Under the perforated work floor of a wet blast cabinet, the right side of the steel pan needs shielding from stray glass bead, driven by air at 4 bar for six hours a day in slurry at up to 40 °C; 40 a year are needed. The face to be covered is a flat trapezium that falls at 62° from level: 1,486 mm long at its rim and 744 mm at the crease into the sump, centred on each other, 273 mm apart down the slope, and both folded to an inside radius of 5 mm. At each end it meets the next face along a welded valley, with 113° between the wet faces, where the neighbour's own 6 mm cover stops 4 mm short of the corner line; just above the rim, floor bearers are welded on.

Bead that strikes here has to bounce off rather than cut, so the cover is natural rubber, bonded to the steel. It is cut flat from 6 mm sheet, the thickness of the covers beside it.

The margins shape the piece. At the valleys it stops 4 mm short of the corner line: two 6 mm sheets at 113° touch at 6 / tan 56.6° = 3.96 mm, so their upper edges just meet and shield the weld, while a smaller margin would make them collide. At the rim it stops 14 mm short, which leaves the fold and the bearers' welds bare. At the crease 3 mm is enough, as that shallow fold takes up only about 0.5 mm of the face.

The result is a trapezium about 1,434 mm long at the top, 739 mm at the bottom and 256 mm wide. It has no holes, so bead finds no edge to work under in the middle of the face.

CAD program (CadQuery, mm):

```python
"""Right pan lining."""

import math
import cadquery as cq

WIDTH, DEPTH = 1500, 1500
HALF = WIDTH / 2
SHEET = 3
THICK = 4
LINING = 6
RIM_Z, RIM_IN = 878, SHEET + THICK
SUMP_Z, SUMP_RIGHT, SUMP_FRONT = 637, 615, 378
PAN_LINING_IN = (14, 4, 3, 4)  # rim, side, crease, side

# The wet face of the pan at the right, flat, with the middle of its rim at the origin
SLOPE = math.hypot(HALF - RIM_IN - SUMP_RIGHT, RIM_Z - SUMP_Z)
RIM_HALF = DEPTH / 2 - RIM_IN
TAPER = (SUMP_FRONT - RIM_IN) / SLOPE


def half_width(y):
    """Half the width of the lining at y from the rim, inside the side margins."""
    return RIM_HALF - TAPER * y - PAN_LINING_IN[1] * math.hypot(1, TAPER)


y0, y1 = PAN_LINING_IN[0], SLOPE - PAN_LINING_IN[2]
x0, x1 = half_width(y0), half_width(y1)

# Rubber under the perforated floor, where the jet strikes the pan.
result = (
    cq.Workplane("XY")
    .polyline([(-x0, y0), (x0, y0), (x1, y1), (-x1, y1)])
    .close()
    .extrude(LINING)
)
```
